Inside a robot's elbow joint, two of these posts lead the motor electronics' heat from an aluminium carrier plate into the ribbed housing, each with no more than 0.5 K per watt. The post stands on a housing lug 22 mm across whose face slopes at 15°; the carrier's level underside lies 15.9 mm above the middle of that face, and an M5 screw passes along the axis from carrier to lug. The yearly need is 400.

A short, thick piece of aluminium meets the limit: a 20 mm bar with a 5.5 mm bore has 290 mm² of section, and 0.0159 / (167 x 0.00029) gives 0.33 K per watt. Steel of the same size would conduct about a third as well and fail. The pasted joints at the two ends count too: 0.05 mm of paste at 3 W/mK adds 0.00005 / (3 x 0.00029), or 0.06 K per watt, at each end, which makes about 0.45 from carrier to housing. A paste of 1 W/mK would add 0.17 at each end and miss the limit with 0.67.

The bar is 20 mm across, so it stays 1 mm inside the lug's edge all round. Its foot is sawn at 15° to match the lug and its top is square, so both ends bear over their full faces. Heat paste of at least 3 W/mK fills the saw marks, in a layer of 0.05 mm at most.

The bore is the clearance hole for M5. One screw thus clamps carrier, post and housing together, and presses both heat joints. Two saw cuts and one drilled hole make the piece.

The model, in OpenSCAD:

```openscad
// Medium heat post.

$fn = 96;
eps = 0.01;

low = 73;
rim = 62;
slope = 15;
bulge = 15;
bulge_d = 150;
recess = 14;
depth = 40;
floor = 7;
coils = 33;
rear_t = 9;
brake = 16;

// encoder rings, their distance from the reader, its board
RING_T = 2;
RING_GAP = 0.5;
READER_T = 2;
READER_H = RING_T + 2 * RING_GAP + READER_T;
CARRIER_UP = READER_H + RING_T + 2 * RING_GAP;
HEAT_POST_D = 20;
HEAT_ANGLE = 160;
HEAT_IN = 16;

// heights in a drive, from the seat of its reducer's flange
seat = recess - low;
in_z = depth + floor;
rear_z = in_z + coils + 5;
brake_z = rear_z + rear_t;
reader_z = brake_z + brake;
carrier_z = reader_z + CARRIER_UP;

CLEAR_5 = 5.5;

// Where the heat posts stand on the rim, behind the ribs.
heat_lug_x = (bulge_d / 2 - HEAT_IN) * cos(HEAT_ANGLE) - bulge;
heat_lug_z = rim + heat_lug_x * tan(slope);
heat_post_l = seat + carrier_z - heat_lug_z;

module ring(outer, inner, z0, z1) {
    difference() {
        translate([0, 0, z0])
            cylinder(d = outer, h = z1 - z0);
        translate([0, 0, z0 - eps])
            cylinder(d = inner, h = z1 - z0 + 2 * eps);
    }
}

// its foot is mitred to the rim; both ends are set in heat paste
difference() {
    ring(HEAT_POST_D, CLEAR_5, -HEAT_POST_D, heat_post_l);
    rotate([0, -slope, 0])
        translate([-2 * HEAT_POST_D, -2 * HEAT_POST_D, -2 * HEAT_POST_D])
            cube([4 * HEAT_POST_D, 4 * HEAT_POST_D, 2 * HEAT_POST_D]);
}
```
